- Job: the turning middle of one face layer in a pyramid puzzle; it holds down three neighbouring pieces.
- Datum: puzzle's middle, +z out through the face.
- Fixed on the axis: core arm ending at z = 8; sleeve 5 mm across, z = 8 to 17; washer 8 mm across on top of it; screw head up to z = 20.0.
- A spring round the sleeve, 6.5 mm across, pushes from the washer: 8 N at 3.6 mm long, solid at 3.0 mm.
- Neighbours' sides: three planes 3.6 mm from the middle, normals 19.5° below horizontal at 90°, 210° and 330°.
- Their feet slide beneath, tops on a sphere of 20 mm radius, leaving a round passage of radius 5.3 mm at z = 15.6 and 6.5 mm at z = 19.
- A lid lies on z = 20.4, with three 1.8 mm pegs, 3 mm long, 13.5 mm from the axis at 30°, 150° and 270°.
- Load: 100 N outward from the feet; sideways, its share when a hand pushes 100 N across a tip of the puzzle. Greased; 200,000 a year.

This piece must turn on the sleeve, float on its spring and bear on moving feet. One ABS moulding does it, drawn along z in a two-plate mould, because its sides and stem taper that way.

The underside is a spherical hollow of 20 mm radius with 1 mm rounded lips. The stem ends at z = 8.6, 0.6 mm short of the arm, so the spring is never relieved by the core.

The bore is 5.2 mm and runs on 4.8 mm of sleeve. A 6.8 mm pocket seats the spring at z = 13.4. An 8.3 mm well stops at z = 16.8, so its ledge meets the washer after 0.2 mm of lift, with the spring 0.4 mm clear of solid.

The stem's wall is thinnest beside the well, 1.09 mm square to its slope and 1.15 mm level. Its ring of 34 mm² carries 100 N at 3 MPa; sideways loads at its 0.6 mm root fillet are the harder case, and no sum here covers them: the first mouldings must take the 100 N across a tip. The sides keep a 0.2 mm gap, and their uprights are rounded to 2.5 mm to lead neighbours in.

CAD program (FreeCAD, mm):

```python
"""Centre body. Its hollow underside bears on the feet of three neighbours; its stem holds the spring and turns on the sleeve."""

from math import asin, cos, degrees, radians, sin, tan
import FreeCAD as App
import Part
from FreeCAD import Vector

FACE = 22  # middle to face
CUT = 3.5  # middle to each cut
GAP = 0.2  # running gap between pieces
UPRIGHT_R = 2.5  # where two cuts cross; it pushes a layer that is a little out of line into place
WALL, DRAFT = 1.6, 0.5
TRACK_R = 20  # radius of the feet's tops; the spring presses this piece on them
STEP = -0.6  # middle to each cut inside the track
FOOT = 3.5
LIP_R = 1
STEM_R = 0.6
GATE_FLAT = 0.3  # sets the gate's scar back from what slides past it
PEG_PLAY = 0.2
CENTRE_PEG_D, CENTRE_PEG_L, CENTRE_PEG_CIRCLE = 1.8, 3, 13.5
ARM_L = 8
SLEEVE_L = 9
SPRING_L = 3.6
BORE_D, POCKET_D, WELL_D = 5.2, 6.8, 8.3  # in a centre: round the sleeve, the spring and the washer
TAKE_UP = 0.6  # stem to arm: the centre never seats on the core, so its spring draws the pieces together
LIFT = 0.2  # of a centre, until the ledge in its well meets the washer
SEAM = FACE - WALL
SOLE = TRACK_R - FOOT
STEM_END = ARM_L + TAKE_UP
WASHER_SEAT = ARM_L + SLEEVE_L
SPRING_SEAT = WASHER_SEAT - SPRING_L
LEAN = degrees(asin(1 / 3))  # of a face to the upright
THIRDS = (90, 210, 330)
BLANK = 100


def normals(rise, bearings):
    return [
        Vector(cos(radians(rise)) * cos(radians(a)), cos(radians(rise)) * sin(radians(a)), sin(radians(rise)))
        for a in bearings
    ]


def pin(d, z0, z1):
    """A drafted peg, boss or hole on the z axis: d across at z0, wider toward z1."""
    height = z1 - z0
    return Part.makeCone(d / 2, d / 2 + height * tan(radians(DRAFT)), height, Vector(0, 0, z0))


def stem_radius(z):
    """The stem touches the cuts inside the track; the neighbours' feet stand 0.4 mm back from them and so clear it."""
    return z * tan(radians(LEAN)) + STEP / cos(radians(LEAN))


def track_edges(shape):
    """The edges of the spherical underside."""
    track = next(f for f in shape.Faces if isinstance(f.Surface, Part.Sphere))
    return [e for e in track.Edges if not e.Degenerated]


# The wedge that the cuts leave, its upright edges rounded
bottom = CUT + GAP / 2
side = CUT - GAP / 2
body = Part.makeBox(BLANK / 2, BLANK / 2, SEAM - bottom, Vector(-BLANK / 4, -BLANK / 4, bottom))
for n in normals(-LEAN, THIRDS):
    body = body.cut(Part.makeCylinder(BLANK / 2, BLANK, n * side, n))
body = body.makeFillet(UPRIGHT_R, [e for e in body.Edges if e.BoundBox.ZLength > 1])

# Hollow underside; the sphere's seam lies at y = 0 and stays out of the lip
body = body.cut(Part.makeSphere(TRACK_R))
body = body.makeFillet(LIP_R, [e for e in track_edges(body) if abs(e.CenterOfMass.y) > 0.01])

# Stem
waist = SOLE * cos(radians(LEAN))
stem_top = (TRACK_R + SEAM) / 2  # within the wall above the track
profile = Part.makePolygon(
    [
        Vector(0, 0, STEM_END),
        Vector(BORE_D / 2 + WALL, 0, STEM_END),
        Vector(stem_radius(waist), 0, waist),
        Vector(stem_radius(stem_top), 0, stem_top),
        Vector(0, 0, stem_top),
        Vector(0, 0, STEM_END),
    ]
)
stem = Part.Face(profile).revolve(Vector(0, 0, 0), Vector(0, 0, 1), 360)
body = body.fuse(stem)
circles = [e for e in track_edges(body) if isinstance(e.Curve, Part.Circle)]
body = body.makeFillet(STEM_R, [min(circles, key=lambda e: e.Curve.Radius)])

# Well, pocket and bore
body = body.cut(pin(WELL_D, WASHER_SEAT - LIFT, FACE))
body = body.cut(pin(POCKET_D, SPRING_SEAT, FACE))
body = body.cut(Part.makeCylinder(BORE_D / 2, FACE))

# Peg holes
for a in (30, 150, 270):
    centre = Vector(CENTRE_PEG_CIRCLE * cos(radians(a)), CENTRE_PEG_CIRCLE * sin(radians(a)), SEAM)
    body = body.cut(
        Part.makeCylinder((CENTRE_PEG_D + PEG_PLAY) / 2, CENTRE_PEG_L + GAP, centre, Vector(0, 0, -1))
    )

# Gate flat
rim = (side + SEAM * sin(radians(LEAN))) / cos(radians(LEAN))
body = body.cut(Part.makeBox(BLANK, BLANK, BLANK, Vector(-BLANK / 2, rim - GATE_FLAT, -BLANK / 2)))

result = body
Part.show(result)
```
